The fitter lays eight wires in this cap, trims them, sets it on a terminal block and closes two hinged covers, which drive it home. Datum: the jack's face centre; y rearward, z up, mm.

Wires arrive through the middle from the rear, 1.0 to 1.45 over the insulation, and must stay put while he works. Forks 0.4 thick in x and 2.2 wide, tips at y 20.5, meet them at x ±4.5 for z 3.45 and -1.15, and x ±3.3 for z 1.15 and -3.45. Total force 200 N.

The block, whose rear end is at y 22.8, guides the cap in an opening 11.8 x 10.4, with its floor at y 15.9 and stops at y 17.7 for x ±2.45 to 5.35. It has a slot 2.8 wide on top, a post 2.4 wide at the bottom, and from y 20.9 a recess 9.5 wide, open above and below. The covers pivot at y 15.3, z ±9, and push at y 23; the nearer their pivots, the easier. V-0 plastic. 1,000,000 a year.

Here the wires' grip and the covers' leverage set the shape. It is moulded in V-0 nylon, which fills thin walls.

Two brackets, each 2.9 wide, stand over the rows of forks and land on the block's stops at y 17.7. Every wire has a slot 1.4 wide across its bracket; at the outer end the slot narrows to 1.0, which pinches the insulation so that the wire stays while it is trimmed. The thinnest wire, at 1.0, only just fills it, so its hold is to be tested. Pockets 0.55 wide let the forks pass through the slots. An opening 4.7 x 8.2 in the plate admits the four pairs.

The rear plate ends at y 22.95. Its flange, 9.2 wide, reaches z ±6.9, so the covers first push only 2.1 mm below or above their pivots' height; the 10.2 mm body alone would put that at 3.9.

Guides and a 2.4 mm key reach forward to y 16.2 and enter the block before the wires meet the forks. A notch clears the post.

CAD program (FreeCAD, mm):

```python
"""Wire cap."""

import math

import FreeCAD as App
import Part
from FreeCAD import Vector

DRAFT = 0.5
WALL = 1.0
CORNER_R = 0.4
PLAY = 0.1
PRESS_Y = 23
IDC_X, IDC_PITCH, IDC_STAGGER = 3.9, 2.3, 1.2  # neighbours stand in different planes, each in its own pocket
POCKET_W, POCKET_H, POCKET_LEAD = 0.55, 2.4, 0.2
BLOCK_W = 14
BLOCK_H = 12.6
BLOCK_R = 2.3
BLOCK_T = 1.1
PLINTH_Y = 17.7
BRACKET_W, BRACKET_L = 2.9, 3.3  # leaves room for wire ends 0.5 proud
KEY_W, KEY_Y, GUIDE_T = 2.4, 16.2, 0.85
FLANGE_W, FLANGE_H = 9.2, 13.8  # the covers press on the flange, close to their pivots
WIRE_SLOT, WIRE_SLOT_L, PINCH_W = 1.4, 1.8, 1  # for cores of 1 to 1.45, which are pinched at their cut ends only
PLATE_Y = PLINTH_Y + BRACKET_L
CAP_W, CAP_H = BLOCK_W - 2 * (BLOCK_T + PLAY), BLOCK_H - 2 * (BLOCK_T + PLAY)
IDC_ROWS = [(1.5 - row) * IDC_PITCH for row in range(4)]
IDCS = [(side * (IDC_X + (-1) ** row * IDC_STAGGER / 2), z) for side in (-1, 1) for row, z in enumerate(IDC_ROWS)]


def drafted(width, height, length, z=0, side=DRAFT, top=DRAFT):
    """A block from the plate to the front, where it is narrower by its drafts."""
    dx, dz = (length * math.tan(math.radians(angle)) for angle in (side, top))
    w, h = width / 2, height / 2
    return Part.makeWedge(
        -w + dx, PLATE_Y - length, z - h + dz, z - h, -w,
        w - dx, PLATE_Y, z + h - dz, z + h, w,
    )


def rounded(width, height, radius, length):
    """A block from the plate to the rear, with rounded corners."""
    box = Part.makeBox(width, length, height, Vector(-width / 2, PLATE_Y, -height / 2))
    edges = [edge for edge in box.Edges if abs(edge.tangentAt(edge.FirstParameter).y) > 0.5]
    return box.makeFillet(radius, edges)


def prism(points, direction):
    """A polygon, extruded."""
    return Part.Face(Part.makePolygon(points + points[:1])).extrude(direction)


def ribbon(rows):
    """The outline of a strip through rows of (middle, width, y)."""
    return [(x - w / 2, y) for x, w, y in rows] + [(x + w / 2, y) for x, w, y in reversed(rows)]


def fork_pockets(front, end):
    """A pocket for each fork, with a funnel at its front."""
    pockets = []
    for x, z in IDCS:
        rows = [(x, POCKET_W + 2 * POCKET_LEAD, front), (x, POCKET_W, front + 2 * POCKET_LEAD), (x, POCKET_W, end)]
        points = [Vector(px, py, z - POCKET_H / 2) for px, py in ribbon(rows)]
        pockets.append(prism(points, Vector(0, 0, POCKET_H)))
    return pockets


def wire_slot(width, reach, z):
    """A slot with a round end, open to the front."""
    r = width / 2
    bottom = PLINTH_Y + WIRE_SLOT_L - WIRE_SLOT / 2
    a = Vector(-reach, PLINTH_Y, z - r)
    b = Vector(-reach, bottom, z - r)
    tip = Vector(-reach, bottom + r, z)
    c = Vector(-reach, bottom, z + r)
    d = Vector(-reach, PLINTH_Y, z + r)
    outline = [Part.LineSegment(a, b), Part.Arc(b, tip, c), Part.LineSegment(c, d), Part.LineSegment(d, a)]
    return Part.Face(Part.Wire([curve.toShape() for curve in outline])).extrude(Vector(2 * reach, 0, 0))


end, inner_x = PRESS_Y - PLAY / 2, IDC_X - BRACKET_W / 2
corner, rib_x = BLOCK_R - BLOCK_T - PLAY, IDC_X + (IDC_STAGGER + POCKET_W) / 2

# brackets, one over each row of IDCs
core_w, core_h = CAP_W - 2 * corner, CAP_H - 2 * corner
front_corner = corner - BRACKET_L * math.tan(math.radians(DRAFT))
corners = [
    Part.makeCone(front_corner, corner, BRACKET_L, Vector(x, PLINTH_Y, z), Vector(0, 1, 0))
    for x in (-core_w / 2, core_w / 2)
    for z in (-core_h / 2, core_h / 2)
]
brackets = drafted(core_w, CAP_H, BRACKET_L, side=0).multiFuse(
    [drafted(CAP_W, core_h, BRACKET_L, top=0)] + corners
).removeSplitter()
brackets = brackets.common(drafted(2 * IDC_X + BRACKET_W, BLOCK_H, BRACKET_L))
# the space between them widens towards the front
brackets = brackets.cut(drafted(2 * inner_x, CAP_H - 2 * GUIDE_T, BRACKET_L, side=-DRAFT, top=-DRAFT))

# wire slots, and the ribs that pinch, with their lead-ins
for width, reach in ((WIRE_SLOT, rib_x), (PINCH_W, CAP_W)):
    for z in IDC_ROWS:
        brackets = brackets.cut(wire_slot(width, reach, z))
mouth = WIRE_SLOT / 2
throat = mouth - WALL / math.tan(math.radians(70))
for z in IDC_ROWS:
    lead_in = [
        Vector(-CAP_W, PLINTH_Y, z - mouth),
        Vector(-CAP_W, PLINTH_Y + WALL, z - throat),
        Vector(-CAP_W, PLINTH_Y + WALL, z + throat),
        Vector(-CAP_W, PLINTH_Y, z + mouth),
    ]
    brackets = brackets.cut(prism(lead_in, Vector(2 * CAP_W, 0, 0)))
for pocket in fork_pockets(PLINTH_Y, PLATE_Y - 2 * PLAY):
    brackets = brackets.cut(pocket)
brackets = brackets.removeSplitter()

# plate and flange, with the opening for the four pairs
plate_t = end - PLATE_Y
cap = rounded(CAP_W, CAP_H, corner, plate_t).fuse(rounded(FLANGE_W, FLANGE_H, CORNER_R, plate_t))
cap = cap.cut(rounded(2 * (inner_x - PLAY), CAP_H - 2 * WALL, WALL, plate_t))
post_w = KEY_W + 4 * PLAY
cap = cap.cut(  # clears the block's post
    Part.makeBox(post_w, plate_t, FLANGE_H - CAP_H / 2, Vector(-post_w / 2, PLATE_Y, -FLANGE_H))
)
cap = cap.removeSplitter()
rear = max(cap.Faces, key=lambda face: face.CenterOfMass.y)
cap = cap.makeFillet(CORNER_R - PLAY, rear.Edges)
cap = cap.fuse(brackets)

# guides and key, which enter the block first
guides = [
    drafted(2 * (inner_x - 2 * PLAY), GUIDE_T, PLATE_Y - KEY_Y, z)
    for z in (-(CAP_H - GUIDE_T) / 2, (CAP_H - GUIDE_T) / 2)
]
key = drafted(
    KEY_W,
    BLOCK_H / 2 - CAP_H / 2 + PLAY,
    PLATE_Y - KEY_Y,
    (CAP_H / 2 - PLAY + BLOCK_H / 2) / 2,
)
cap = cap.multiFuse(guides + [key]).removeSplitter()

result = cap
Part.show(result)
```
